A double-acting air cylinder in a gripper needs its piston, which drives a steel tongue sideways through the cylinder wall. Distances in mm run from the cylinder's blind end, along its axis.

- Bore: oval, 26 × 14, hard anodised aluminium. Stops at 0 and 35.3; travel 7.
- Air enters at the side, at 0 to 1.6 and beyond 33.9. Seals must stay between these.
- A window in the bore's upper flat, from 11.6 to 23.7, is open to atmosphere and must never see pressure.
- Tongue: 3.5 along the axis, 10 across, from above to 5 past the axis. Its middle moves from 14.15 to 21.15.
- Thrust 257 N at 8 bar, both ways.
- 5 to 60 °C, greased for life.
- Stock O-rings of 1.5 cord.
- 1,000 a year.

Stops 35.3 mm apart and 7 mm of travel fix the length at 28.3 mm. Acetal slides well on a hard anodised bore and is light. The tongue loads it gently: 257 N over about 8 × 11 mm is 3 MPa.

It is milled 0.1 mm a side smaller than the bore. From 20 to 60 °C the width grows by about 0.11 mm, or 0.06 a side, so it stays free.

The seal grooves sit 11.2 mm either side of the middle. Their inner edges stay 0.7 mm clear of the window at both ends of travel. A 1.3 mm gland squeezes the 1.5 mm cord by 13%.

The tongue's slot is 3.55 mm wide and 13 long, so the tongue pushes along the axis but does not steer the piston. Bosses 0.5 mm high meet the stops and let air reach the whole end face. Two shallow grooves between the seals store grease.

CAD program (build123d, mm):

```python
"""Piston. Along x, about its middle; the mouth of the tongue's slot looks up."""

import math
from build123d import *

STROKE = 7  # of each jaw
RAMP = 45  # angle to the piston's travel of the ribs that the tongue carries along, and that move the jaws
RAMP_RATIO = math.tan(math.radians(RAMP))
TRAVEL = round(STROKE / RAMP_RATIO, 2)  # of the piston
LEAD_IN = 0.3
CHAMBER_W = 26
CHAMBER_H = 14
CHAMBER_END, CAP_X = -19, 16.3  # the chamber's blind end, and the face of the cap, both from the gripper's middle
DRIVER_T = 3.5
PISTON_PLAY = 0.1  # a side: room for the chamber's coat, and for the acetal to grow at 60 C
PISTON_L, PISTON_EDGE = CAP_X - CHAMBER_END - TRAVEL, 0.5
NOSE_W, NOSE_H, NOSE_L = 16, 4, 0.5  # stop bosses, round which the air reaches the faces
LAND_L, SEAL_GROOVE_W, SEAL_GLAND = 1.5, 1.9, 1.3  # the gland is measured from the chamber's wall; the seals are squeezed 13%
GREASE_X, GREASE_DEPTH = 7.5, 0.3  # two grooves, as wide as the seals', keep a store of grease
DRIVER_PLAY = 0.05
SOCKET_T, SOCKET_W = DRIVER_T + DRIVER_PLAY, 13  # the tongue's slot
SEAL_X = PISTON_L / 2 - NOSE_L - LAND_L - SEAL_GROOVE_W / 2
SIDES = (-1, 1)


def oval(beyond):
    """Width and height of an outline that lies so far outside the chamber's wall."""
    return CHAMBER_W + 2 * beyond, CHAMBER_H + 2 * beyond


top = Plane((0, 0, CHAMBER_H / 2 - PISTON_PLAY), x_dir=(0, 1, 0), z_dir=(0, 0, -1))
with BuildPart() as piston:
    with BuildSketch(Plane.YZ):
        SlotOverall(*oval(-PISTON_PLAY))
    extrude(amount=PISTON_L / 2 - NOSE_L, both=True)
    chamfer(piston.edges().group_by(Axis.X)[0] + piston.edges().group_by(Axis.X)[-1], PISTON_EDGE)
    with BuildSketch(Plane.YZ):
        SlotOverall(NOSE_W, NOSE_H)
    extrude(amount=PISTON_L / 2, both=True)
    # grooves for the seals and for grease
    for x, floor in ((SEAL_X, SEAL_GLAND), (GREASE_X, PISTON_PLAY + GREASE_DEPTH)):
        with BuildSketch(*[Plane.YZ.offset(side * x) for side in SIDES]):
            SlotOverall(*oval(0))
            SlotOverall(*oval(-floor), mode=Mode.SUBTRACT)
        extrude(amount=SEAL_GROOVE_W / 2, both=True, mode=Mode.SUBTRACT)
    # slot of the tongue
    with BuildSketch(top):
        SlotOverall(SOCKET_W, SOCKET_T)
    extrude(amount=CHAMBER_H, mode=Mode.SUBTRACT)
    with BuildSketch(top):
        SlotOverall(SOCKET_W + 2 * LEAD_IN, SOCKET_T + 2 * LEAD_IN)
    extrude(amount=LEAD_IN, taper=45, mode=Mode.SUBTRACT)

result = piston.part
```
